- Job: knock mud off a rubber crawler belt where it runs round its front sprocket, on a field sprayer.
- Datum: the sprocket's axis. The belt's lugs sweep a radius of 122 mm; the belt is 180 mm wide.
- Two side plates, 4 mm thick with inner faces 230 mm apart, carry the part. Each has one 9 mm hole, 108 mm ahead of the axis and 105 mm above it.
- Frame rails pass 138 mm above the axis.
- A caught stone may push at mid-length with the belt's peak pull, 1,570 N.
- Wet soil, stones, hosing down.
- 10 a year.

The part has to bridge 230 mm and present an edge to the belt. A length of 30 mm slotted profile does this with a saw cut and an M8 thread in the core at each end, 28 mm deep.

The holes lie almost on a 45 degree line from the sprocket's axis, so a square bar set level turns a corner to the belt. That corner stands 8 mm off the lugs. If the bar ever turns on its single screws, the gap can only grow.

A stone at mid-length bends it with 1,570 x 230 / 4 = 90 N m. The profile's outer faces alone give about 16,000 mm⁴, so the corner sees some 115 MPa, still below the yield of 6063-T6. Anodising protects it from wet soil. The open grooves will fill with mud, which does no harm here.

CAD program (build123d, mm):

```python
"""Scraper bar. z runs along its core from one side plate's inner face to the other's, and x is up; the sprocket's axis lies 108 behind the core and 105 below it."""

import math
from collections import namedtuple
from functools import cache
from build123d import *

UP = Vector(0, 0, 1)
RIGHT, LEFT = Vector(1, 0, 0), Vector(-1, 0, 0)
REAR = Vector(0, 1, 0)
UNDER = (Align.CENTER, Align.CENTER, Align.MAX)
TAP_DRILL = {3: 2.5, 4: 3.3, 5: 4.2, 6: 5, 8: 6.8, 10: 8.5, 12: 10.2}
CLEAR = {3: 3.4, 4: 4.5, 5: 5.5, 6: 6.6, 8: 9, 10: 11, 12: 13.5}  # ISO 273, medium
Section = namedtuple("Section", "size cells groove lip skin cavity wall web")
P30 = Section(30, 1, 9, 2.1, 2.1, 16.5, 1.4, 1.8)
SLOT, NIB, PROFILE_CORNER = 8.2, 6.5, 2
CORE_TAP, COUNTERBORE = 28, 14  # depth of the M8 thread in a core; room for an M8 cap screw's head
MODULE_W = 230
Bar = namedtuple("Bar", "section length counterbores holes taps", defaults=((), (), ()))
BOTH = ("start", "end")
SCRAPER_BAR = Bar(P30, MODULE_W, taps=BOTH)
SIDES_OF_BAR = {"+X": RIGHT, "-X": LEFT, "+Y": REAR}


def frame(origin, z=UP, x=None):
    """A place from its origin and the directions of its z and x."""
    z = Vector(z)
    return Location(Plane(origin=origin, z_dir=z, x_dir=x or (RIGHT if abs(z.normalized().X) < 0.9 else REAR)))


def corners(wide, high):
    """The corners of a rectangle about the origin."""
    return [(x * wide / 2, y * high / 2) for x in (-1, 1) for y in (-1, 1)]


def cores(section):
    """Where a profile's cores lie along its x."""
    return [(k - (section.cells - 1) / 2) * section.size for k in range(section.cells)]


@cache
def profile_section(section):
    """A slotted profile: a groove in each face of each cell, hollow corners and a core for an M8 thread."""
    half, room, web = section.size / 2, section.cavity / 2, section.web / math.sqrt(2)
    core, lip, skin = half - section.groove, half - section.lip, half - section.skin
    nib = [(lip, NIB), (skin, NIB)] if skin > lip else []
    groove = [(half + 1, SLOT / 2), (lip, SLOT / 2), *nib, (skin, room), (room + web, room), (core, core - web)]
    chamber = [(half - core, core - web), (half - room - section.wall, room + section.wall - web), (half - room - section.wall, half - section.wall)]
    chamber += [(-x, y) for x, y in reversed(chamber)]
    hollow = half - room - 2 * section.wall
    with BuildSketch() as profile:
        RectangleRounded(section.size * section.cells, section.size, PROFILE_CORNER)
        ends = [Location((cores(section)[0], 0), 180), Location((cores(section)[-1], 0), 0)]
        with Locations(*ends, *[Location((x, 0), turn) for x in cores(section) for turn in (90, 270)]):
            Polygon(*groove, *[(x, -y) for x, y in reversed(groove)], align=None, mode=Mode.SUBTRACT)
        inset = 2 * section.wall + hollow
        with Locations(*corners(section.size * section.cells - inset, section.size - inset)):
            Rectangle(hollow, hollow, mode=Mode.SUBTRACT)
        for x in cores(section)[1:]:
            with Locations((x - half, 0)):
                Polygon(*chamber, *[(x, -y) for x, y in reversed(chamber)], align=None, mode=Mode.SUBTRACT)
        with Locations(*[(x, 0) for x in cores(section)]):
            Circle(TAP_DRILL[8] / 2, mode=Mode.SUBTRACT)
    return profile.sketch


bar = SCRAPER_BAR

def entry(distance, side):
    return frame(SIDES_OF_BAR[side] * bar.section.size / 2 + UP * distance, SIDES_OF_BAR[side])

with BuildPart() as piece:
    extrude(profile_section(bar.section), amount=bar.length)
    for distance, side in bar.counterbores:
        with Locations(entry(distance, side)):
            Cylinder(COUNTERBORE / 2, bar.section.groove, align=UNDER, mode=Mode.SUBTRACT)
    for distance, side in (*bar.counterbores, *bar.holes):
        with Locations(entry(distance, side)):
            Cylinder(CLEAR[8] / 2, bar.section.size, align=UNDER, mode=Mode.SUBTRACT)
    for end in bar.taps:
        with Locations(*[(x, 0, CORE_TAP / 2 if end == "start" else bar.length - CORE_TAP / 2) for x in cores(bar.section)]):
            Cylinder(4, CORE_TAP, mode=Mode.SUBTRACT)

result = piece.part
```
